The head of a glass lifter tilts about a pin at the boom's tip, driven by a pair of links. Two equal parts, side by side, join the tilt sleeve, the links' pin and the head's back plate. The datum is the tilt axis, with x toward the glass and z up.

- Tilt sleeve: 60 mm outside diameter, at the datum, welded in.
- Link pin: 30 mm, at x = 45, z = 117. It must not turn in these parts.
- The links are 57 mm wide over both and run between the two parts.
- The boom's fork is 90 mm wide inside.
- Back plate: rear face at x = 80, 86 mm wide, from z = -87 to 87. A lug below carries this face on to z = -112. A lug above, up to z = 112, starts 6 mm farther forward.
- Load at the link pin: 40 kN per part.
- 300 a year.

The links need 57 mm and the fork gives 90, so each side has little more than 16 mm for plate and clearance. A 10 mm plate with 58 mm between the pair leaves 6 mm to the fork on each side. It is laser-cut S355.

The outline wraps the three joints: 44 mm radius round the sleeve, 33 mm round the link pin, and a straight front edge 224 mm long, of which 199 mm is welded to the back plate and the lower lug. The long weld spreads the links' force over most of the head's height.

At the link pin the bearing pressure is 40,000 / (30 × 10) = 133 MPa. The rim there is 18 mm, so its two sides see about 111 MPa.

An M6 thread 23 mm below the pin takes the screw that stops it turning. The pin bores are finished in line after welding.

The part in FreeCAD (millimetres):

```python
"""Wrist cheek, drawn flat: the tilt axis is at the origin, x is toward the glass, y is up (z in the datum above), and the thickness runs along z."""

import math
import FreeCAD as App
import Part
from FreeCAD import Vector

HEAVY = 25
LIGHT = 10
PIN_KEEPER_OFF = 8
LINK_PIN = 30
CRANK_R, CRANK_ANGLE = 125, 69
WRIST_BACK = 80
SWING_GAP = 87


def sin(a):
    return math.sin(math.radians(a))


def cos(a):
    return math.cos(math.radians(a))


def polar(r, a, about=(0, 0)):
    return about[0] + r * cos(a), about[1] + r * sin(a)


def heading(a, b):
    return math.degrees(math.atan2(b[1] - a[1], b[0] - a[0]))


def keeper_at(name):
    at, size, turn = KEPT[name]
    return polar(size / 2 + PIN_KEEPER_OFF, turn, at)


CRANK = polar(CRANK_R, CRANK_ANGLE)
KEPT = {"crank": (CRANK, LINK_PIN, 270)}  # place in the plate, pin, and the way to its keeper


def belt(*circles):
    """The outline that runs anticlockwise round circles (x, y, r); r is 0 at a sharp corner and negative in a hollow."""
    normals = [heading(a, b) - math.degrees(math.acos((a[2] - b[2]) / math.dist(a[:2], b[:2]))) for a, b in zip(circles, circles[1:] + circles[:1])]
    runs = []
    for (x, y, r), start, end in zip(circles, normals[-1:] + normals, normals):
        wrap = (end - start) % 360 if r > 0 else -((start - end) % 360)
        runs.append([Vector(*polar(r, start + wrap * f, (x, y)), 0) for f in ((0, 0.5, 1) if r else (0,))])
    return closed(runs)


def closed(runs):
    """A face from corners (one point) and arcs (three points), joined by straights."""
    edges = []
    for run, following in zip(runs, runs[1:] + runs[:1]):
        if len(run) == 3:
            edges.append(Part.Arc(*run).toShape())
        if (run[-1] - following[0]).Length > 1e-6:
            edges.append(Part.LineSegment(run[-1], following[0]).toShape())
    return Part.Face(Part.Wire(edges))


def holes(d, places):
    """Through holes; a tapped one is drawn at its thread's diameter."""
    return [Part.makeCylinder(d / 2, LIGHT + 2, Vector(x, y, -1)) for x, y in places]


WRIST_SLEEVE_D = 60
LUG_OUT = SWING_GAP + HEAVY

outline = belt((10, 15 - LUG_OUT, 15), (WRIST_BACK, -LUG_OUT, 0), (WRIST_BACK, LUG_OUT, 0), (*CRANK, 33), (0, 0, 44))
plate = outline.extrude(Vector(0, 0, LIGHT))
plate = plate.cut(holes(WRIST_SLEEVE_D + 0.2, [(0, 0)])
                  + holes(LINK_PIN, [CRANK])
                  + holes(6, [keeper_at("crank")]))

result = plate
Part.show(result)
```
